Four trays of electric heaters slide sideways into an air duct. This part is the duct wall that they enter through.

Datum: the duct's outlet end and mid height, in mm.

- The duct is 1,196 long and 780 high inside. Its floor and top reach 20 beyond this wall's inner face.
- Tray centres: 315 from the outlet end, at heights ±95 and ±285.
- A tray is 440 wide. Lifted 4 to pass its stop, it reaches from 89 below its centre to 88.5 above. Set down, the stop, 60 wide at the tray's middle, hangs 93 below the centre and must catch behind this wall.
- The tray's front is 480 wide and has holes for four M6 bolts, 462 x 120 apart. Only the front can be reached.
- Each tray slides on two runners that end on this wall's inner face, from 89 to 100 below the tray's centre and about 208 either side. The heaviest tray is 31 kg.
- Air reaches 140 °C.
- Quantity: 200 a year.

The wall must let four trays through, yet still carry them. It is 1.2 mm galvanised sheet, laser cut, with a 20 mm flange folded outward at top and bottom. There the floor and top can be spot welded from outside, and the corners inside stay smooth.

Each window is 442 x 179 mm. That gives the tray 1 mm a side, and its lower edge, 89.5 mm below centre, catches 3.5 mm of the stop until the tray is lifted.

At a pitch of 190 mm the windows leave strips 11 mm high, just enough for the runners' ends. A 31 kg tray balanced on the front edge puts 152 N on each runner, about 13 mm from the strip's end: 152 x 13 / (1.2 x 11² / 6) = 82 N/mm², which the steel bears.

By itself it does not bear the stop. A tray whose far end is set on the window's edge rests on its stop, with half its weight at the middle of the 442 mm strip: 152 x 442 / 8 / (1.2 x 11² / 6) = 347 N/mm², and the bare strip bends.
Nor does the bare strip hold a tray that is drawn against its stop. A pull of 100 N, about what it takes to slide the tray, gives 100 x 442 / 8 / (11 x 1.2² / 6) = 2,093 N/mm²: the strip bows outward and can let the stop go.

Sheet of 3 mm would bear the tray with 139 N/mm², but a pull of 100 N would still give 335 N/mm². So each of the three strips has a 10 x 10 mm steel bar, welded along its inner face flush with its upper edge and, once the runners are in, at both ends to them. The runners stand 387 mm apart, and the bar is 386 mm long. The stop catches behind the bar, 10 mm sooner than behind the sheet. Even alone, the bar bears the tray set down on it with 152 x 416 / 4 / (10³ / 6) = 95 N/mm², and a pull of 200 N with 125 N/mm². Each runner passes 76 N of the tray's weight to the strip's end, half the load reckoned above. The lowest window needs no bar, as the duct's floor holds the wall 15.5 mm below its edge.

Sixteen 8.7 mm holes take M6 clinch nuts, so the trays bolt up from the front. They lie 10 mm outside the windows, under the tray's front.

CAD program (CadQuery, mm):

```python
"""Duct front. The origin is at mid length and mid height, on the outer face; x runs toward the outlet end, which is at x = 598, y up and z out of the duct."""

import cadquery as cq

THIN = 1.2
CLINCH = {5: (8.7, 2, 6.4), 6: (11, 4, 8.7), 8: (12.7, 5.5, 10.5)}  # body across, body high, hole
LENGTH = 1200
DUCT_L, DUCT_H, DUCT_FLANGE = 1196, 780, 20
DUCT_X = (LENGTH - DUCT_L) / 2
TRAY_X, TRAY_PITCH, TRAY_COUNT = 285, 190, 4
TRAY_W = 440
TRAY_H = 178
TRAY_SCREWS = (462, 120)
TRAY_WINDOW = (TRAY_W + 2, TRAY_H + 1)
STOP_BAR, STOP_BAR_L = 10, 386  # square steel bar; the runners that hold its ends stand 387 apart


def grid(across, up, columns=2, rows=2):
    return [((i - (columns - 1) / 2) * across, (j - (rows - 1) / 2) * up) for j in range(rows) for i in range(columns)]


TRAY_V = [v for u, v in grid(0, TRAY_PITCH, 1, TRAY_COUNT)]
TRAYS = [(TRAY_X - DUCT_X, v) for v in TRAY_V]  # from below
TRAY_FIXINGS = [(u + x, v + y) for u, v in TRAYS for x, y in grid(*TRAY_SCREWS)]
STOP_BARS = [(u, v - (TRAY_WINDOW[1] + STOP_BAR) / 2) for u, v in TRAYS[1:]]  # flush with the upper edge of each strip between windows


def channel(length, height, t, depth):
    """A sheet of those outside sizes under z = 0, folded up at the top and bottom; each inside radius is one thickness."""
    inside = (
        cq.Workplane("XY")
        .box(length, height - 2 * t, depth, centered=(True, True, False))
        .edges("|X").edges("<Z").fillet(t)
    )
    return (
        cq.Workplane("XY", origin=(0, 0, -t))
        .box(length, height, depth, centered=(True, True, False))
        .edges("|X").edges("<Z").fillet(2 * t)
        .cut(inside)
    )


result = (
    channel(DUCT_L, DUCT_H, THIN, DUCT_FLANGE)
    .copyWorkplane(cq.Workplane("XY"))
    .pushPoints(TRAYS)
    .rect(*TRAY_WINDOW)
    .cutBlind(-THIN)
    .copyWorkplane(cq.Workplane("XY"))
    .pushPoints(TRAY_FIXINGS)
    .circle(CLINCH[6][2] / 2)
    .cutBlind(-THIN)
    .union(  # the bars, welded on the inner face
        cq.Workplane("XY", origin=(0, 0, -THIN - STOP_BAR))
        .pushPoints(STOP_BARS)
        .box(STOP_BAR_L, STOP_BAR, STOP_BAR, centered=(True, True, False))
    )
)
```
